- A push button in the end wall of a pool robot. It latches a lid and frees it when pressed.
- Datum: the inner seat of its return spring, on the spring's axis. x runs outward, z up.
- Wall window: 37.6 mm wide, z -29.3 to 7.7, corners 12.3 mm, from x = 38 outward. The wall's outer face leans from x = 48.4 at the bottom to 43.7 at the top.
- Spring: 9.6 mm across, 41 mm long when fitted. It pushes with 4.5 N, and with 7 N when pressed.
- Guides: two walls 16.4 mm apart, x -1 to 28, over a shelf at z = -5.6.
- Deck above: a slot x 1 to 11, 16.4 mm wide, z 7.9 to 10.5. Its ends must stop the travel.
- Lid: a bar at x 15.0 to 17.4, top edge at z = 13.7, under an opening 17 mm wide and 3.5 mm high. It pulls up with about 40 N.
- The lid must latch by being pushed shut.
- Chlorinated water, sun. 40,000 a year.

The latch has to slide in wet guides without grease, so I mould it in acetal. It must be a UV-stabilised copolymer: plain acetal chalks and cracks in the sun, and chlorine attacks the homopolymer sooner. It is drawn along its travel, which lets cap, stem and hook come from one tool without slides.

The cap is a hollow shell with 2.2 mm walls, 37 x 36.4 mm, so it has 0.3 mm of play all round. Its face leans with the wall, stands 0.5 mm proud of it and has three ridges for the finger.

A stem about 16 mm wide runs inward between the guides and turns up through the deck. The upright is 3.5 mm thick in a 10 mm slot, which gives 6.5 mm of travel with a stop at both ends.

The hook's nose points outward over the lid's bar and overlaps it by 2 mm. Its top slopes, so a closing lid pushes it back. At 40 N the upright sees 40 x 6.8 / (15.5 x 3.5² / 6) = 9 MPa. The spring lies in a pocket of the stem that ends at x = 41.

CAD program (CadQuery, mm):

```python
"""Button, drawn where it sits in the robot: the brief's datum is at x = 130, y = 0, z = 176. The robot's near side is toward -y."""

import math
import cadquery as cq

THIN = 2.2  # small mouldings, lips and bosses
DRAFT = 1.0
LEAST_DRAFT = 0.6  # bores, ribs and deep walls
BUTTON_W, BUTTON_LOW, BUTTON_HIGH, BUTTON_R, BUTTON_BACK = 37, 147, 183.4, 12, 166
HOOK_BACK = 137.5
HOOK_FRONT = 141
HOOK_TIP = 147
HOOK_Z = 190
BUTTON_FACE = [(178.9, BUTTON_LOW), (174.2, BUTTON_HIGH)]  # as (x, z)
STEM_W, STEM_LOW, SPRING_Z, SPRING_SEAT = 16, 170.5, 176, 130
BUTTON_SPRING_L = 41


def lean(height, degrees=DRAFT):
    return abs(height) * math.tan(math.radians(degrees))


def slab(points, half):
    """An outline drawn out to both sides of a plane."""
    return cq.Workplane("XZ").polyline(points).close().extrude(half, both=True)


def button_block(out=0, draft=DRAFT):
    outline = (
        cq.Sketch()
        .rect(BUTTON_W + 2 * out, BUTTON_HIGH - BUTTON_LOW + 2 * out)
        .vertices()
        .fillet(BUTTON_R + out)
    )
    return (
        cq.Workplane("YZ", origin=(BUTTON_BACK, 0, (BUTTON_LOW + BUTTON_HIGH) / 2))
        .placeSketch(outline)
        .extrude(182 - BUTTON_BACK, taper=draft)
    )


def button_face(back=0):
    """All that lies in front of the button's face, moved back."""
    (x0, z0), (x1, z1) = BUTTON_FACE
    slope = (x1 - x0) / (z1 - z0)
    return slab([(x0 - 5 * slope - back, z0 - 5), (190, z0 - 5), (190, z1 + 20), (x1 + 20 * slope - back, z1 + 20)], 30)


def button_stem():
    low, high = STEM_LOW - 0.1, HOOK_Z + 12
    return (
        cq.Workplane("ZY", origin=(174, 0, (low + high) / 2))
        .rect(high - low, STEM_W + 0.3)
        .extrude(174 - HOOK_BACK, taper=LEAST_DRAFT)
    )


top, seat = BUTTON_HIGH + lean(BUTTON_BACK - HOOK_FRONT, LEAST_DRAFT), SPRING_SEAT + BUTTON_SPRING_L

button = button_block(draft=LEAST_DRAFT).cut(button_face())
button = button.faces(">X").edges().fillet(1)
button = button.cut(button_block(-THIN).cut(button_face(THIN)))

# stem and hook
hook = [
    (HOOK_FRONT, top),
    (HOOK_FRONT, HOOK_Z - 0.08),
    (HOOK_TIP, HOOK_Z),
    (HOOK_TIP, HOOK_Z + 0.6),
    (HOOK_FRONT + 2, HOOK_Z + 4),
    (HOOK_BACK, HOOK_Z + 4.1),
]
stem = slab(
    [
        (HOOK_BACK, 160),
        (174, 160),
        (174, BUTTON_HIGH - 2),
        (BUTTON_BACK, BUTTON_HIGH - 1),
        (BUTTON_BACK, BUTTON_HIGH),
        *hook,
    ],
    10,
).intersect(button_stem())
button = button.union(stem)

# room for the spring
room_low, room_high = STEM_LOW - 3, SPRING_Z + 5.5
room = (
    cq.Workplane("YZ", origin=(HOOK_BACK, 0, (room_low + room_high) / 2))
    .rect(2 * 5.8, room_high - room_low)
    .extrude(seat - HOOK_BACK, taper=LEAST_DRAFT)
)
button = button.cut(room)

for z in (167.5, 172.5, 177.5):  # ridges for the finger
    x = BUTTON_FACE[0][0] + (BUTTON_FACE[1][0] - BUTTON_FACE[0][0]) * (z - BUTTON_LOW) / (BUTTON_HIGH - BUTTON_LOW)
    ridge = cq.Workplane("YZ", origin=(x - 0.4, 0, z)).slot2D(10 + 2.2, 2.2).extrude(1.1, taper=20)
    button = button.union(ridge)

result = button
```
